- Closes the edge of the guard round a roller chain, between a flat back plate and a flat cover.
- Datum: the conveyor's midplane and the two shafts, 444.5 mm apart.
- Two equal wheels; the chain reaches 72 mm out from each shaft's axis and needs at least 12 mm for slack and whip.
- The back plate's outer face is 246.5 mm from the midplane. The chain starts at 250 mm; shaft ends and hubs reach 300 mm.
- The rim comes off together with the cover when the chain is serviced.
- Load: a knock or a hand leaning on it.
- 40 a year.

The chain's path is two half circles joined by straights, and the rim follows it at an even distance. It is one flat bar, 63.5 x 3.175 mm, bent at both ends round an inside radius of 88.4 mm. That leaves about 16 mm to the chain.

The bar's width sets the guard's depth. From the back plate it reaches 310 mm from the midplane, so the cover clears shaft ends and hubs by 10 mm. A stock width needs no slitting.

The ends meet in the middle of a straight with a 1 mm gap. There, errors in the bent length do no harm to the round ends.

S235 bends cold and welds easily to the cover, so both lift off as one. Thinner sheet would keep fingers out too, but 3 mm bar stands a knock without a folded edge. The rim is painted.

The part in FreeCAD (millimetres):

```python
"""Guard rim.

The origin lies on one shaft's axis, in the cover's inner face, 310 mm from the conveyor's midplane.
z points away from the midplane, so the back plate is at z = -63.5; x runs to the other shaft.
"""

import FreeCAD as App
import Part
from FreeCAD import Vector

TUBE_WALL = 3.175
CHAIN_PITCH = 25.4
CHAIN_TEETH = 15
CHAIN_LINKS = 50
CHAIN_C = (CHAIN_LINKS - CHAIN_TEETH) / 2 * CHAIN_PITCH
GUARD_R = 90
GUARD_H = 63.5


def slot(r):
    z = -GUARD_H
    a = Vector(0, -r, z)
    b = Vector(CHAIN_C, -r, z)
    c = Vector(CHAIN_C, r, z)
    d = Vector(0, r, z)
    wire = Part.Wire([
        Part.LineSegment(a, b).toShape(),
        Part.Arc(b, Vector(CHAIN_C + r, 0, z), c).toShape(),
        Part.LineSegment(c, d).toShape(),
        Part.Arc(d, Vector(-r, 0, z), a).toShape(),
    ])
    return Part.Face(wire).extrude(Vector(0, 0, GUARD_H))


rim = slot(GUARD_R + TUBE_WALL / 2).cut(slot(GUARD_R - TUBE_WALL / 2))
rim = rim.cut(Part.makeBox(1, 10, GUARD_H, Vector(CHAIN_C / 2 - 0.5, -GUARD_R - 5, -GUARD_H)))

result = rim
Part.show(result)
```
